- Bearing in the root of a drone's folding propeller blade.
- It turns on a hardened steel post, 10 mm thick: by hand when the blade is folded, and a few degrees as the rotor changes speed.
- Round it is the blade's eye, 36 mm across and 12 mm thick, injection moulded in glass-filled nylon.
- A nylon washer, 20 mm across with a 10.5 mm bore, presses on each face of the eye.
- At 4,000 rpm the blade pulls outward with 3.1 kN, square to the post.
- It must not work its way out of the eye along the post.
- No grease, since spray and dust would stick to it.
- 3,600 a year.

Nylon straight on the post would carry 3.1 kN on a 10 mm width and creep. A bush 16 mm across spreads it: 3,100 / (16 × 12) = 16 MPa on the plastic. On the post, the 11 mm of plain bore sees 28 MPa. Phosphor bronze takes that with slow movement and no grease, and doesn't rust.

It is turned from bar, which suits so small a round part. The bore is 10.1 mm, for 0.1 mm of play, with 0.5 mm chamfers so that it starts easily on the post. Its length is the eye's, 12 mm, so both washers bear on metal as well as on plastic.

The blade is moulded round it. A low collar at mid-length, 17 mm across, locks it against sliding out. The collar rises only 0.5 mm and has sloped flanks, because the eye's ring is highly loaded and a sharp step would notch it.

The part in build123d (millimetres):

```python
"""Blade bush."""

from functools import cache
from build123d import *

EYE_T = 12
BUSH_D, BUSH_BORE, BUSH_COLLAR = 16, 10.1, (17, 3)  # moulded into the eye and keyed by its collar (diameter, width)


def outline(points, plane=Plane.XY):
    """A sketch through corners (x, y) or (x, y, radius)."""
    if sum(a[0] * b[1] - b[0] * a[1] for a, b in zip(points, [*points[1:], points[0]])) < 0:
        points = points[::-1]
    with BuildSketch(plane) as sketch:
        Polygon(*[p[:2] for p in points], align=None)
        for x, y, *radius in points:
            if radius and radius[0] > 0:
                fillet(sketch.vertices().sort_by_distance((x, y, 0))[0], radius[0])
    return sketch.sketch


def turned(profile, axis=Axis.Z, mode=Mode.ADD):
    """Revolves (radius, place along the axis) about Z or X."""
    section = outline(profile, Plane.XZ) if axis == Axis.Z else outline([(h, r, *more) for r, h, *more in profile])
    revolve(section, axis, mode=mode)


BUSH_OUTSIDE = [(BUSH_D / 2, EYE_T / 2), (BUSH_D / 2, BUSH_COLLAR[1] / 2 + 0.5), (BUSH_COLLAR[0] / 2, BUSH_COLLAR[1] / 2 - 0.5)]  # from one end to the collar


@cache
def make_blade_bush():
    """It spreads the post's load round the eye and takes the washers' pressure"""
    half = [(BUSH_BORE / 2, EYE_T / 2 - 0.5), (BUSH_BORE / 2 + 0.5, EYE_T / 2), *BUSH_OUTSIDE]
    with BuildPart() as bush:
        turned([*half, *[(r, -z) for r, z in reversed(half)]])
    return bush.part


result = make_blade_bush()
```
